Design the frame that grips a bus servo in the shoulder, elbow or neck of a humanoid robot, and joins it to the next link.

- The servo case is 42 mm thick. Each flank has two M2.5 threads 22 mm apart, 2.7 mm in from the edge of the case that faces the frame.
- Those threads lie 10.2 mm above the link's flat face.
- The link has four M2.5 threads on a 22 mm circle, at the corners of a square with two sides parallel to the flanks. The circle is centred midway between the flank threads; where the frame grips the servo by its side, that is 11 mm off the middle of the case's length. The fixing screws have heads 2.5 mm high, which must fit under the case.
- Load: up to 8.4 N m about any axis, reversing as the arm shakes.
- One design for all places; 5 a year.

A U fits: the base lies on the link and two legs hold the servo's flanks. The question is whether to bend it from sheet or mill it.

A rocking moment of 8.4 N m puts 8.4 / 0.045 = 187 N on each leg, acting about 15 mm outside the base screws. In a 2 mm sheet base that makes some 157 MPa, reversing, and soft bending alloy would crack in time. A 4.5 mm base brings it down to 31 MPa. I therefore mill the frame from a block of 7075-T6, with 3 mm legs and 1.5 mm radii at their roots, and anodise it.

The case edge stands 10.2 − 2.7 = 7.5 mm above the link. Over the 4.5 mm base that leaves 3 mm, enough for the 2.5 mm screw heads. The base also has a 9 mm hole in its middle. The frame is 32 mm long, which covers the 22 mm hole spacing with 5 mm at each end.

The legs stand 42.1 mm apart, measured after anodising, which leaves the case 0.05 mm of play on each side. A gap of 42 mm would be exactly the thickness of the case, and anodising takes a little more, so the case could jam between them.

The part in CadQuery (millimetres):

```python
"""Servo frame. Grips a servo by its side or by its end; at the shoulder its base carries the whole arm."""

import cadquery as cq

CLEAR = {2: 2.4, 2.5: 2.9, 3: 3.4, 4: 4.5, 5: 5.5, 6: 6.6, 8: 9}
SERVO_T = 42
PLAY = 0.05  # on each side of the case, after anodising
HORN_PCD = 22
FRAME_L, FRAME_HOLES, FRAME_REACH, FRAME_LEG = 32, 22, 10.2, 14
FRAME_BASE, FRAME_WALL, FRAME_ROOT, FRAME_CORNER = 4.5, 3, 1.5, 3

half = SERVO_T / 2 + PLAY
pocket = (
    cq.Workplane("XY", origin=(0, 0, FRAME_BASE))
    .box(2 * half, 2 * FRAME_L, FRAME_LEG, centered=(True, True, False))
    .edges("|Y and <Z")
    .fillet(FRAME_ROOT)
)
frame = (
    cq.Workplane("XY")
    .box(2 * (half + FRAME_WALL), FRAME_L, FRAME_LEG, centered=(True, True, False))
    .cut(pocket)
    .edges("|X and >Z")
    .fillet(FRAME_CORNER)
)
frame = (
    frame.faces("<Z")
    .workplane(origin=(0, 0, 0))
    .hole(9)
    .polarArray(HORN_PCD / 2, 45, 360, 4)
    .hole(CLEAR[2.5])
)
frame = (
    frame.faces(">X")
    .workplane(origin=(0, 0, FRAME_REACH))
    .rarray(FRAME_HOLES, 1, 2, 1)
    .hole(CLEAR[2.5])
)

result = frame
```
